When a prosthetic knee is fully bent, its crank must land softly and quietly on the frame instead of metal on metal. Positions count from the knee's axle. The frame offers a flat vertical bar face 16.4 mm forward and 12 mm high, centred 23.5 mm below, with M3 threads 18.5 mm to each side of the middle. The crank must come to rest 13.4 mm forward. It has two flat cheeks, from 7.7 to 15 mm off the middle, that reach down to 27.8 mm. Between them a ball-shaped rod eye, 21 mm across but cut flat on both sides to a width of 15 mm, is centred 3.4 mm forward and 27.8 mm below, and must touch nothing. The landing moment is 100 Nm. Water and grit get in. The yearly need is 1,000.

The gap between bar and crank is 3 mm, so the stop is a flat pad cut from 3 mm acetal sheet, which takes up little water and lands quietly on aluminium.

The cheeks touch it over 2 × 7.3 mm by about 9.3 mm, some 23 mm below the axle. The load is 100 / 0.023 = 4.3 kN, and the pressure about 32 MPa.

The rod's eye reaches 0.5 mm past the cheeks. A notch 15 mm wide and 5.5 mm deep in the lower edge lets it through without taking any of the contact area.

The pad is 46 mm long, so that both M3 screws stand outside the crank. Their countersunk heads lie flush and begin 15.15 mm from the middle, just clear of the cheeks.

The model, in build123d:

```python
"""Flexion stop.

The origin is the middle of the bar's face, 16.4 mm forward of the knee's axle and 23.5 mm below it; y points down, z back toward the crank.
"""

from build123d import *

EYE_W = 15
STOP_PAD, STOP_NOTCH, STOP_SCREW_X = (46, 10, 3), 5.5, 18.5  # this flat pad leaves the knee its whole range; wedge-shaped ones, not shown here, take 7.5, 15 or 22.5 degrees off it
STOP_SCREWS = [Pos(side * STOP_SCREW_X, 0, STOP_PAD[2]) for side in (1, -1)]


def stop_outline():
    """The pad meets both cheeks of the crank; its notch clears the rod's eye."""
    with BuildSketch() as sketch:
        RectangleRounded(*STOP_PAD[:2], 1.5)
        with Locations((0, STOP_PAD[1] / 2)):
            RectangleRounded(EYE_W, 2 * STOP_NOTCH, 1.5, mode=Mode.SUBTRACT)
    return sketch.sketch


with BuildPart() as part:
    extrude(stop_outline(), STOP_PAD[2])
    with Locations(*STOP_SCREWS):
        CounterSinkHole(1.7, 3.35, counter_sink_angle=90)

result = part.part
```
